Design one sheet of a servo motor's stator stack, 55 mm long. Everything is measured from the shaft axis.

The rotor has eight poles, is 100.6 across and turns at up to 3000 rpm. Twelve coils, one to a tooth, are wound in place by a needle that needs 3.5 mm to pass. Each has 36 turns of wire 1.42 over its enamel. A PET liner 0.3 thick lies round each slot, between coils and iron. A tooth carries 1.2 mWb over the stack's length.

The stack is shrunk into an aluminium frame with a 160 bore, with 0.28 interference, and passes on 32 N m. A 3 mm pin in the frame reaches in to radius 78.6 and steers the stack while it drops. Insulating rings at both ends locate on 3 mm holes at radius 73, in line with the teeth.

330,000 sheets a year.

At 330,000 a year this is a progressive-die stamping. The field alternates at 3000/60 × 4 = 200 Hz, for which 0.5 mm M400-50A is thin enough; the strip comes with bonding varnish, so the sheets stick without welds.

I stamp a whole ring: it has no seams and stays round under the shrink fit. The rim is 160.28 and the bore 102, which leaves 0.7 to the rotor.

Teeth are 15 wide: 1.2 mWb / (15 × 55 mm²) = 1.45 T, below saturation. Their shoes spread to 22.6 and leave a mouth of about 4.4 at the bore, so the needle passes. The yoke is 8.7 at its thinnest, behind the middle of each slot.

The pin's notch is 4 wide and 1.8 deep, so the pin guides without bearing load. Notch and locating hole repeat at every tooth, and a sheet fits in any of twelve positions.

CAD program (CadQuery, mm):

```python
"""Stator lamination."""

from math import cos, radians, sin, tan
import cadquery as cq

DRAFT = 1  # degrees; only the default of lean(), not used on this sheet
STATOR_BORE = 160
TEETH = 12
SHEET = 0.5
STATOR_ID, STATOR_SHRINK = 102, 0.28  # the frame goes on at 180 C; at its loosest, 0.21, the fit carries 600 N m at 100 C and lets go at 133 C
TOOTH_W, YOKE_Y, SHOE_Y, SHOE_W, SHOE_SLOPE = 15, 69, 54.3, 22.6, 35
NOTCH_W, NOTCH_DEPTH = 4, 1.8
PEG_D = 3
PEG_Y = 73
LINER_T = 0.3


def turned_by(point, angle):
    x, y = point[:2]
    return (x * cos(radians(angle)) - y * sin(radians(angle)), x * sin(radians(angle)) + y * cos(radians(angle)), *point[2:])


def lean(height, angle=DRAFT):
    return height * tan(radians(angle))


def outline(corners):
    """A sheet-thick body through corners (x, y) or (x, y, radius)."""
    body = cq.Workplane("XY").polyline([c[:2] for c in corners]).close().extrude(SHEET)
    for x, y, radius in (c for c in corners if len(c) == 3):
        corner = cq.selectors.NearestToPointSelector((x, y, SHEET / 2))
        body = body.edges("|Z").edges(corner).fillet(radius)
    return body


TOOTH_PITCH = 360 / TEETH
SHOE_TIP = (SHOE_W / 2, SHOE_Y - lean((SHOE_W - TOOTH_W) / 2, SHOE_SLOPE))


def slot_corners():
    """The slot to the right of the top tooth; it runs on into the bore."""
    flank = [(TOOTH_W / 2, YOKE_Y, 2 * LINER_T), (TOOTH_W / 2, SHOE_Y, 2 * LINER_T), (*SHOE_TIP, 0.3), (SHOE_W / 2 - 0.6, STATOR_ID / 2 - 4)]
    return [(lean(YOKE_Y, TOOTH_PITCH / 2), YOKE_Y), *flank, *[turned_by((-c[0], *c[1:]), -TOOTH_PITCH) for c in flank[::-1]]]


rim = (STATOR_BORE + STATOR_SHRINK) / 2
lamination = cq.Workplane("XY").circle(rim).circle(STATOR_ID / 2).extrude(SHEET)

slot = outline(slot_corners())
notch = (
    cq.Workplane("XY")
    .center(0, rim)
    .rect(NOTCH_W, 2 * NOTCH_DEPTH)
    .extrude(SHEET)
    .edges("|Z")
    .fillet(0.3)
)
peg_hole = cq.Workplane("XY").center(0, PEG_Y).circle(PEG_D / 2).extrude(SHEET)

for i in range(TEETH):
    for cutter in (slot, notch, peg_hole):
        lamination = lamination.cut(cutter.rotate((0, 0, 0), (0, 0, 1), i * TOOTH_PITCH))

result = lamination
```
